- Job: ties the two side rails of a tracked carrier together at the front and carries the moment of a stabiliser leg across the frame.
- Datum: x from the centreline, z from the floor.
- Rails: inner faces at x = ±388, reaching from below z = 212 up to 640.
- A crane deck lies on top at z = 640, from x = 40 outward.
- Outside the far rail a bracket in the same plane carries the leg, whose axis is at x = 825. It pushes up with 45 kN at most.
- Passing through: cables of 21 and 10 mm at (-155, 437) and (-175, 510), and four 14 mm hoses at x = 237 and 287, z = 505 and 575, with their fittings.
- A tilt sensor sits on the front face, held by two M6 screws at x = -10, z = 522 and 558.
- Wet, muddy mine. 30 a year.

The leg's 45 kN acts 425 mm outside the rail, which makes 19 kN m. A deep plate on edge carries that with little steel, so I fill the space between the rails: 776 × 428 mm, 12 mm thick, in S355.

Large windows would leave only a weak frame. I cut just two round holes, 230 mm for the cables and 170 mm for the hoses. The weakest section runs through the hose hole and has a modulus of about 145 cm³, so the stress there is some 130 MPa even without help from the deck.

The plate is flat, so it is laser-cut and welded in along its edges. The two M6 holes for the sensor are drilled and tapped directly in its 12 mm.

The part in OpenSCAD (millimetres):

```openscad
// Front cross plate.
//
// Nearly solid: it takes the leg's moment across the frame.
//
// Drawn lying flat: x from the centreline, y is the height above the floor,
// z runs through the thickness to the front face.

$fn = 180;

rail_x = 400;
rail_t = 12;
frame_top = 640;
belly_z = 200;
belly_t = 12;
belly_top = belly_z + belly_t;
tilt_at = [-10, 540];  // tilt sensor, on the front cross plate
sensor_screws = [[0, -18], [0, 18]];

rail_in = rail_x - rail_t;

// A rectangle between two pairs of coordinates.
module panel(us, vs) {
    translate([us[0], vs[0]])
        square([us[1] - us[0], vs[1] - vs[0]]);
}

module disc(d, at = [0, 0]) {
    translate(at)
        circle(d = d);
}

module holes(d, points) {
    for (p = points)
        disc(d, p);
}

module front_cross_plate() {
    linear_extrude(height = rail_t)
        difference() {
            panel([-rail_in, rail_in], [belly_top, frame_top]);
            disc(230, [-185, 450]);  // cables
            disc(170, [255, 525]);  // hoses
            translate(tilt_at)
                holes(6, sensor_screws);
        }
}

front_cross_plate();
```
